Waste liner, 12 mm wide, winds up on a loose core of 50 mm diameter and 14 mm width. One of these discs stands on each side of the core and keeps the coil together until it is thrown away. A full coil reaches 137 mm. Discs and core slip on a 20 mm spindle nose and are squeezed by a hand knob, between a 40 mm collar on one side and a 44 mm washer on the other. The nearest fixed thing is a screw head 77 mm from the axis. The spindle turns at up to 150 rpm. Production takes 40 discs a year.

The diameter has little freedom. It must exceed the 137 mm coil and stay inside a radius of 77 mm, so I take 145 mm: 4 mm of rim above a full coil, and 4.5 mm clear of the screw head.

The bore is 20.4 mm, which lets the disc drop on and off the 20 mm nose without jamming. It needs no key, because the knob squeezes disc and core together and friction drives them.

A flat disc is a laser job, and at 40 a year it needs no tool. Aluminium plate 3 mm thick stays flat when the knob squeezes it between collar, core and washer, and is light to handle.  The laser leaves sharp edges with a burr on them, and fingers grip the rim each time a coil comes off, so the edges of rim and bore are deburred and broken by 0.3 mm on both faces. Both discs are the same and have no right or wrong side.

The part in OpenSCAD (millimetres):

```openscad
// Spool flange.

$fn = 192;

FLANGE_T = 3;
EDGE = 0.3;  // fingers grip the rim
SPOOL_FLANGE = 145;  // the liner of a full roll winds up to 137
SPOOL_NOSE = 20;

outside = SPOOL_FLANGE;
inside = SPOOL_NOSE + 0.4;
z0 = 0;
z1 = FLANGE_T;

// rim and bore, chamfered on both faces
rotate_extrude()
    polygon([
        [inside / 2 + EDGE, z0],
        [outside / 2 - EDGE, z0],
        [outside / 2, z0 + EDGE],
        [outside / 2, z1 - EDGE],
        [outside / 2 - EDGE, z1],
        [inside / 2 + EDGE, z1],
        [inside / 2, z1 - EDGE],
        [inside / 2, z0 + EDGE]
    ]);
```
